- Carries one side of a drone's camera drum, which tilts between two arms.
- Datum: the drum's centre; x outward along the tilt axis, y aft, z up.
- Drum: 172 mm across, side face at x = 61. It tilts from 20 degrees up to 90 down. A 6 mm peg on that face, 4 mm long, runs on a 47 mm radius and must be stopped at both ends, against a tilt torque of up to 0.5 N m. At level it stands 60 degrees below the aft direction.
- Bearing cup: 54 mm across, from x = 56 to 72, then a 62 mm flange.
- Above: a flat turntable with its underside at z = 92, screw holes at (68, ±18) and 4 mm locating holes at (66, ±30), 3 mm deep.
- Outside: a domed cover, 94 mm across, seated at x = 72, with six screws on a 38 mm radius, the first straight aft of the tilt axis.
- Thin leads run from the turntable to the cup.
- Keep within 88 mm of the pan axis.
- Load: 22 N at 3 g. Rain. 120 a year.

The load is small. The difficulty is to fit bearing, stop, leads and cover into a slim piece that continues the ball's shape. I print it in PA12 and paint it.

The inner face is at x = 62, 1 mm off the drum. Round the bearing the wall is 10 mm thick and ends where the cover sits. The cup's hole is 54.6 mm, so the cup floats by 0.3 mm. Its glue sets with both arms screwed up, which lines up the bearings despite the print's tolerance.

The stop is a curved groove in the inner face, 7.4 mm wide and 4 mm deep. Its ends let the peg run nearly 4 degrees past the working travel. Tilt torque of 0.5 N m would press the peg with only 11 N.

A slot 8 mm wide leads the cables down inside the arm. It is open toward the drum, so rain runs down it, and at its foot a window of 8 x 9 mm leads to the space behind the cover, where the bearing and the leads' ends lie. Left open, the window would let that rain in. Once the leads are in, it is filled round them with neutral silicone, from the cover's side, because the drum leaves only 1 mm on the other. There a lip 2 mm thick and 8 mm high stands before the window and keeps the silicone off the drum; water in the slot spills over it into the gap. A dab higher up the slot keeps the leads off the drum, and the cover's rim is bedded in the same. On top, two 3.8 mm pegs locate the turntable, and two tapping screws hold it. Six pilots take the cover.

CAD program (FreeCAD, mm):

```python
"""Yoke arm."""

import math
import FreeCAD as App
import Part
from FreeCAD import Vector

BALL_R = 86
DRUM_X = 61
CHEEK_X = 72
YOKE_D = 156
YOKE_TOP = 92
CHEEK_SCREW_R = 38
YOKE_SCREWS = [(s * 68, y) for s in (1, -1) for y in (-18, 18)]
YOKE_PEGS, PEG_D = [(s * 66, y) for s in (1, -1) for y in (-30, 30)], 4
TILT_RANGE, STOP_R, STOP_ANGLE, STOP_D, STOP_OVERRUN = (-20, 90), 47, -60, 6, 3  # a peg on the drum runs in a groove of the yoke
TAPPING_PILOT = 2.3


def circle_of(radius, count, start=0):
    return [(radius * math.cos(a), radius * math.sin(a)) for a in (math.radians(start + 360 * k / count) for k in range(count))]


def rod(d, start, end):
    """A round boss or hole between two points."""
    way = Vector(*end) - Vector(*start)
    return Part.makeCylinder(d / 2, way.Length, Vector(*start), way)


def block(xs, ys, zs):
    """A block or pocket between these limits."""
    return Part.makeBox(xs[1] - xs[0], ys[1] - ys[0], zs[1] - zs[0], Vector(xs[0], ys[0], zs[0]))


def polar(radius, angle):
    """A point or offset in the YZ plane, its angle from +y towards +z."""
    a = math.radians(angle)
    return Vector(0, radius * math.cos(a), radius * math.sin(a))


def arc_slot(x, radius, start, end, width, depth):
    """A round-ended groove along an arc about the x axis."""
    r = width / 2
    middle = (start + end) / 2
    outer, inside = radius + r, radius - r
    arcs = [
        Part.Arc(polar(outer, start), polar(outer, middle), polar(outer, end)),
        Part.Arc(polar(outer, end), polar(radius, end) + polar(r, end + 90), polar(inside, end)),
        Part.Arc(polar(inside, end), polar(inside, middle), polar(inside, start)),
        Part.Arc(polar(inside, start), polar(radius, start) + polar(r, start - 90), polar(outer, start)),
    ]
    face = Part.Face(Part.Wire([a.toShape() for a in arcs]))
    return face.translated(Vector(x, 0, 0)).extrude(Vector(depth, 0, 0))


CHEEK_SCREWS = circle_of(CHEEK_SCREW_R, 6)

inner = DRUM_X + 1
ball = Part.makeSphere(BALL_R, Vector(0, 0, 0), Vector(1, 0, 0))
part = ball.fuse(rod(YOKE_D, (0, 0, 0), (0, 0, YOKE_TOP)))
part = part.common(block((inner, BALL_R + 10), (-BALL_R - 10, BALL_R + 10), (-BALL_R - 10, YOKE_TOP + 10)))

part = part.cut(rod(95, (CHEEK_X, 0, 0), (BALL_R + 10, 0, 0)))
part = part.cut(rod(54.6, (inner, 0, 0), (CHEEK_X, 0, 0)))  # the cup floats here, and its epoxy sets with the yoke screwed up, on the trunnions' axis
part = part.fuse([rod(PEG_D - 0.2, (x, y, YOKE_TOP), (x, y, YOKE_TOP + 2.8)) for x, y in YOKE_PEGS[:2]])

part = part.cut(arc_slot(
    inner,
    STOP_R,
    STOP_ANGLE + TILT_RANGE[0] - STOP_OVERRUN,
    STOP_ANGLE + TILT_RANGE[1] + STOP_OVERRUN,
    STOP_D + 1.4,
    4,
))
part = part.cut(block((inner, 69), (-4, 4), (42, YOKE_TOP)))  # the cable's way
part = part.cut(block((inner + 2, CHEEK_X), (-4, 4), (34, 43)))  # its window, filled round the leads with silicone; a lip keeps that off the drum
part = part.cut([rod(TAPPING_PILOT, (inner, y, z), (CHEEK_X, y, z)) for y, z in CHEEK_SCREWS])
part = part.cut([rod(TAPPING_PILOT, (x, y, YOKE_TOP - 10), (x, y, YOKE_TOP)) for x, y in YOKE_SCREWS[:2]])

result = part.removeSplitter()
Part.show(result)
```
